Two infrared emitters in a toy robot's chest each look out through a small window that should hide them from view; with 100,000 robots a year, 200,000 windows are needed. Measured back from the front face of the panel it sits in, the window has a 7.96 mm hole through 2.4 mm of panel, a black light tube 5.1 mm across that comes from behind and ends 1.0 mm below the face, and a chest shell about 5.4 mm below it with a 6.3 mm hole on the same axis. A child will press on it with a fingertip, and a neighbouring window leaves 5.7 mm of room from the axis on one side.

Infrared must pass and visible light mustn't, so the window is moulded in dark-tinted polycarbonate, which also stands a poke.

It is a small cup. Its 8 mm barrel is pressed 0.04 mm tight into the panel, and a 9.2 mm flange behind stops it from coming out at the front. The flange ends 5.0 mm below the face. Pushed in, it has about 0.4 mm to go before it lands on the chest shell, whose 6.3 mm hole is too small for it, so that the press fit doesn't carry the finger. The light tube has to stay clear until then. Ending 1.0 mm below the face, it would meet the slope at the end of the bore after only 0.2 mm, and the push would pass through the tube into the circuit board on which it stands. The tube's designer is therefore asked to shorten it by 0.4 mm, to end 1.4 mm below the face. That gives it 0.6 mm of room, and the flange lands first.

The bore, 5.4 to 5.6 mm wide, takes the light tube almost up to the front wall, so little light strays sideways. That wall is 1.3 mm thick in the middle, much like the barrel, which helps it to cool evenly. The face is slightly domed inside a shallow ring. Everything draws along the axis in a plain two-part mould.

CAD program (CadQuery, mm):

```python
"""Small window."""

import cadquery as cq

SMALL_WINDOW_D = 8.0

d = SMALL_WINDOW_D
r = d / 2

# A profile of (radius, h) revolved about the z axis
profile = (
    cq.Sketch()
    .polygon([
        (0, 1.3), (r * 0.3, 1.3), (r - 1.2, 0.3), (r - 0.8, 0.8), (r, 0.7), (r, -2.4),
        (r + 0.6, -2.4), (r + 0.6, -5), (r - 1.2, -5), (r - 1.3, -0.9), (r * 0.3, 0), (0, 0),
        (0, 1.3),
    ])
    .vertices(cq.selectors.NearestToPointSelector((r * 0.3, 1.3, 0)))
    .fillet(3.7657)
    .reset()
    .vertices(cq.selectors.NearestToPointSelector((r - 0.8, 0.8, 0)))
    .fillet(0.4)
    .reset()
    .vertices(cq.selectors.NearestToPointSelector((r, 0.7, 0)))
    .fillet(0.4)
    .reset()
)

result = cq.Workplane("XZ").placeSketch(profile).revolve(360, (0, 0, 0), (0, 1, 0))
```
